To set the gripper axis of a robot to zero, a fitter lines up a block on the turning flange with a fixed mark above it. This is the fixed mark.

It goes under the flange of the axis's reducer, which is 190 mm across and held from below by M8 screws every 22.5° on an 87.5 mm radius. One of these screws, a longer one, can hold the mark as well, but must keep its full clamping force. Below the flange the reducer's body is 160 mm across. The turning block is 24 mm wide, reaches from 82.5 to 94.5 mm radius, and its top is 24 mm below the reducer's flange. The turning flange that carries it is 165 mm across, and its top is 23 mm below the reducer's flange. Both must pass freely.

The mark is read by eye from the side, in a dusty hall. 200 a year.

The simplest mark is a second block of the same width. At 24 mm wide, its two flanks line up with those of the turning block at zero, and the eye sees a step at either side when they don't.

It is 12 mm thick, which leaves 12 mm of air above the turning block. The screw's head hangs 8 mm down into that, and still clears the turning block by 4 mm and the turning flange by 3 mm. Radially it runs from 80.5 mm, just clear of the reducer's body, to 97 mm, so it stands 2 mm proud of the flange and can be seen from the side. The neighbouring screw heads begin about 27 mm from its centre line, so there is room to spare.

One 9 mm hole takes the M8 screw. In it the block can shift by 0.5 mm each way and swing by about 6°, so it has to be lined up by hand. At zero the turning block covers the screw and no key gets in, so the fitter first nips the screw with the flange turned aside, then brings the axis to zero and taps the block until a straightedge lies along the flanks of both blocks. With the flange turned aside again, a long 6 mm key passes its rim by 1.5 mm and tightens the screw fully. Back at zero the straightedge shows whether the block has moved; if it has, the fitter does it again. Since the block is clamped in that reducer joint, it has to be solid steel; a plastic one would creep and loosen the screw. I mill it from C45 flat bar, tumble off the burrs and paint it, all but its upper face and the seat of the screw's head, because paint in the joint would creep too.

CAD program (build123d, mm):

```python
"""Zero pointer. The origin is on the reducer's axis, level with the block's underside; the reducer's flange lies on its top, at z = 12."""

import math
from collections import namedtuple
from build123d import *

DRAFT = 1.2
STOCK = 3  # on machined faces
LEAD_IN = 0.8  # chamfer at seats and shaft ends
EDGE_BREAK, BREAK_DEEP = 0.5, 0.9  # on cut edges that a hand meets; how deep the chamfer mill's tip runs beside them
SLOT_PLAY = 1  # a dowel is free by so much inward, outward and at its end
J4_CASE_D = 160
J4_SCREWS_R = 87.5
TICK_DEEP = 0.6
UP = (0, 0, 1)
PITCH = {3: 0.5, 4: 0.7, 5: 0.8, 6: 1, 8: 1.25, 10: 1.5, 12: 1.75, 16: 2, 20: 2.5}
CLEARANCE = {3: 3.4, 4: 4.5, 5: 5.5, 6: 6.6, 8: 9, 10: 11, 12: 13.5, 16: 17.5}


def outline(*points):
    """A flat face through corners (x, y) or (x, y, radius)."""
    spans = []
    for before, here, after in zip(points[-1:] + points[:-1], points, points[1:] + points[:1]):
        p = Vector(here[:2])
        a, b = (Vector(before[:2]) - p).normalized(), (Vector(after[:2]) - p).normalized()
        radius, half = here[2] if len(here) > 2 else 0, math.radians(a.get_angle(b)) / 2
        back = radius / math.tan(half)
        spans.append((p + a * back, p + (a + b).normalized() * (radius / math.sin(half) - radius) if radius else None, p + b * back))
    edges = []
    for (start, middle, end), following in zip(spans, spans[1:] + spans[:1]):
        if middle is not None:
            edges.append(Edge.make_three_point_arc(start, middle, end))
        edges.append(Edge.make_line(end, following[0]))
    face = Face(Wire(edges))
    return face if face.normal_at().Z > 0 else -face


def oblong(x0, x1, y0, y1, radius=0):
    return outline((x0, y0, radius), (x1, y0, radius), (x1, y1, radius), (x0, y1, radius))


def slab(shape, start, end, edge=0, draft=DRAFT, plane=Plane.XZ):
    """A flat outline drawn from one level to another with draft, its far edge rounded. On Plane.XZ the levels are y, on Plane.XY z, on Plane.YZ x."""
    axis = Vector(*(abs(v) for v in plane.z_dir))
    way = axis * (end - start)
    face = (plane * shape).moved(Location(axis * start))
    face = face if face.normal_at().dot(way) > 0 else -face
    solid = Solid.extrude_taper(face, way, draft) if draft else Solid.extrude(face, way)
    if edge:
        solid = solid.fillet(edge, max(solid.faces(), key=lambda f: f.center().dot(way)).edges())
    return solid


def prism(shape, start, end, plane=Plane.XZ):
    return slab(shape, start, end, 0, 0, plane)


def spun(*points, at=(0, 0, 0)):
    """A section of corners (r, z) or (r, z, radius), turned about z."""
    return Solid.revolve(Plane.XZ * outline(*points), 360, Axis.Z).moved(Location(at))


Facing = namedtuple("Facing", "name places way d hole stock", defaults=(0, STOCK))
Flat = namedtuple("Flat", "name places way length width stock corner", defaults=(STOCK, 10))  # length along x, or along y on a face that looks along x
Seat = namedtuple("Seat", "name places way d depth rough fit", defaults=(0, True))  # rough: the hole that is there before
LeadIn = namedtuple("LeadIn", "name places way d")  # at the far end of a through bore
Drill = namedtuple("Drill", "name places way d depth sink ream", defaults=(0, False))
Counterbore = namedtuple("Counterbore", "name places way d depth")
Tick = namedtuple("Tick", "name places way length")  # a V-groove along y, which runs out at both ends
Slot = namedtuple("Slot", "name places way d depth along")  # d wide; along: the way in which its dowel is free
Rim = namedtuple("Rim", "name places way d corner length", defaults=(0, 0))  # the broken edge of a round boss, or of a pad with such corners that is d wide and so long along x


def tap_drill(tap):
    """Pitch, core diameter and drilled depth of a tapped hole."""
    pitch = tap.pitch or PITCH[tap.d]
    return pitch, round(tap.d - pitch, 1), tap.drilled or tap.depth + 3 * pitch


def pilot_drill(hole):
    """Diameter and depth as drilled; a reamer follows a drill that is smaller and goes deeper."""
    return round(hole.d - hole.ream * (0.2 if hole.d <= 13 else 0.5), 1), hole.depth + 0.5 * hole.ream


def face_plane(place, way):
    return Plane(place, (0, 1, 0) if abs(way[0]) > 0.99 else Vector(1, 0, 0) - Vector(way) * way[0], way)


def slot_face(r):
    ends = [Edge.make_three_point_arc((way * SLOT_PLAY, -way * r), (way * (SLOT_PLAY + r), 0), (way * SLOT_PLAY, way * r)) for way in (1, -1)]
    return Face(Wire([ends[0], Edge.make_line(ends[0] @ 1, ends[1] @ 0), ends[1], Edge.make_line(ends[1] @ 1, ends[0] @ 0)]))


def slot_angle(slot):
    plane = face_plane(slot.places[0], slot.way)
    return math.degrees(math.atan2(plane.y_dir.dot(Vector(slot.along)), plane.x_dir.dot(Vector(slot.along))))


def rim_corners(rim):
    """For each side of a pad, its angle and the centre of the corner that ends it, with that side turned to +x."""
    x, y = rim.length / 2 - rim.corner, rim.d / 2 - rim.corner
    return list(zip(range(0, 360, 90), ((x, y), (y, x)) * 2))


def cutter(cut):
    """The room that a feature takes, under a face at z = 0."""
    point = lambda d, depth: [(d / 2, -depth), (0, -depth - d / 2 / math.tan(math.radians(59)))]
    if isinstance(cut, Facing):
        return Solid.make_cylinder(cut.d / 2, cut.stock + 1)
    if isinstance(cut, Flat):
        return prism(oblong(-cut.length / 2, cut.length / 2, -cut.width / 2, cut.width / 2, cut.corner), 0, cut.stock + 1, Plane.XY)
    if isinstance(cut, Tick):
        return prism(outline((0, -TICK_DEEP), (2 * TICK_DEEP, TICK_DEEP), (-2 * TICK_DEEP, TICK_DEEP)), -cut.length / 2, cut.length / 2)
    r = cut.d / 2
    if isinstance(cut, Slot):
        shape = lambda more: slot_face(r + more).rotate(Axis.Z, slot_angle(cut))
        return prism(shape(0), -cut.depth, 0, Plane.XY).fuse(slab(shape(LEAD_IN), 0, -2 * LEAD_IN, 0, 45, Plane.XY))
    if isinstance(cut, Rim):
        tip = (cut.corner or r) - EDGE_BREAK + BREAK_DEEP
        vee = Plane.XZ * outline((tip, -BREAK_DEEP), (tip + 2 * BREAK_DEEP, BREAK_DEEP), (tip - 2 * BREAK_DEEP, BREAK_DEEP))
        if not cut.corner:
            return Solid.revolve(vee, 360, Axis.Z)
        quarter = lambda x, y: (Solid.extrude(Pos(x, y) * vee, (0, -2 * y, 0)), Solid.revolve(Pos(x, y) * vee, 90, Axis((x, y, 0), UP)))
        first, *others = [part.rotate(Axis.Z, turn) for turn, centre in rim_corners(cut) for part in quarter(*centre)]
        return first.fuse(*others)
    if isinstance(cut, LeadIn):
        return spun((0, 0), (r + LEAD_IN, 0), (r - LEAD_IN, -2 * LEAD_IN), (0, -2 * LEAD_IN))
    if isinstance(cut, Seat) and cut.fit:
        return spun((0, 0), (r + LEAD_IN, 0), (r, -LEAD_IN), (r, -cut.depth), (0, -cut.depth))
    if isinstance(cut, (Seat, Counterbore)):
        return spun((0, 1), (r, 1), (r, -cut.depth), (0, -cut.depth))
    mouth = [(cut.sink / 2, 1), (cut.sink / 2, 0), (r, r - cut.sink / 2)] if cut.sink else [(r, 1)]
    if isinstance(cut, Drill):
        core, drilled = pilot_drill(cut)
        return spun((0, 1), *mouth, *[(r, -cut.depth), (core / 2, -cut.depth)] * cut.ream, *point(core, drilled))
    _, core, drilled = tap_drill(cut)
    return spun((0, 1), *mouth, (r, -cut.depth), (core / 2, -cut.depth), *point(core, drilled))


def cutters(cut):
    tool = cutter(cut)
    return [tool.moved(face_plane(place, cut.way).location) for place in cut.places]


def machined(blank, cuts):
    """A casting or turned blank with its faces, seats and holes cut."""
    with BuildPart() as piece:
        add(blank)
        add([tool for cut in cuts for tool in cutters(cut)], mode=Mode.SUBTRACT)
    return piece.part


Block = namedtuple("Block", "shape thick cuts")
POINTER_THICK = 12
ZERO_POINTER = Block(((J4_CASE_D / 2 + 0.5, -12, 1), (97, -12, 2), (97, 12, 2), (J4_CASE_D / 2 + 0.5, 12, 1)), POINTER_THICK, (Drill("screw", [(J4_SCREWS_R, 0, POINTER_THICK)], UP, CLEARANCE[8], POINTER_THICK + 1),))
piece = ZERO_POINTER

with BuildPart() as blank:
    with BuildSketch() as shape:
        add(outline(*piece.shape))
    extrude(shape.sketch, piece.thick)

result = machined(blank.part, piece.cuts)
```
